- Closes the nose of a drone's hull and carries its camera and two indicator lamps.
- Datum: x from the aircraft's centre plane, z as height above the ground, in mm.
- Seat: a flat-floored recess 3 deep; its floor spans x ±37.9 and z 273.6 to 333.9.
- M2 inserts in the floor at (±30, 330.5), (±34.5, 304), (8.5, 277.5) and (34.5, 277.5).
- Opening in the floor: 38.2 x 19.6, centred at (-15.7, 286.5). A foam gasket 2.3 wide and 2 thick surrounds it on a ledge 1.35 deep.
- Camera: barrel 15 across at (-22.5, 286.5), with four M2 threads on 19 x 14.5. It has its own face seal and gives off 1 W.
- Lamps: 5 mm LEDs at (0, 289) and (0, 280), bonded in.
- Rain and dust, IP54. 150 a year.

The plate has to stay flat, because it squeezes the foam from 2 to 1.35 mm and also seats the camera's seal. No screw fits at the lower corner beside the camera: the gasket ends 0.4 mm from the plate's edge there. The plate's own stiffness must carry the pressure across, so I use 2 mm aluminium, which also spreads the camera's heat.

It measures 75 x 59.5 mm with 2 mm corners, about 0.4 mm clear of the recess all round, and lies 1 mm below the nose's surface.

Every feature is a through hole, so a flat laser-cut blank is enough. Ten 2.4 mm holes pass the M2 screws, six to the hull and four to the camera. The camera's hole is 15.3 mm and sets its place: the barrel has 0.15 mm of play all round, the screws 0.2 mm. The lamp holes are 5.1 mm, a close fit for the bond. The plate is anodised against the weather.

The part in build123d (millimetres):

```python
"""Faceplate. Drawn flat; y is the height above the ground, the brief's z."""

from build123d import *

CLEAR = {2: 2.4, 3: 3.4, 4: 4.5}
FACE_W, FACE_Z0, FACE_Z1, FACE_T = 75, 274, 333.5, 2
FACE_SCREWS = [(-30, 330.5), (30, 330.5), (-34.5, 304), (34.5, 304), (8.5, 277.5), (34.5, 277.5)]
CAMERA_AT, CAMERA_SCREWS, CAMERA_D = (-22.5, 286.5), (19, 14.5), 15
LAMPS_Z, LAMP_D = (289, 280), 5
DOWN = (Align.CENTER, Align.CENTER, Align.MAX)


def corners(size, x=0, y=0):
    """The four corners of a rectangle about (x, y)."""
    return [(x + a * size[0] / 2, y + b * size[1] / 2) for b in (-1, 1) for a in (-1, 1)]


def drill(places, d, depth):
    with Locations(*places):
        Cylinder(d / 2, depth, align=DOWN, mode=Mode.SUBTRACT)


with BuildPart() as plate:
    with BuildSketch():
        with Locations((0, (FACE_Z0 + FACE_Z1) / 2)):
            RectangleRounded(FACE_W, FACE_Z1 - FACE_Z0, 2)
    extrude(amount=FACE_T)
    for points, d in ((FACE_SCREWS + corners(CAMERA_SCREWS, *CAMERA_AT), CLEAR[2]), ([CAMERA_AT], CAMERA_D + 0.3), ([(0, z) for z in LAMPS_Z], LAMP_D + 0.1)):
        drill([(x, y, FACE_T) for x, y in points], d, FACE_T)

result = plate.part
```
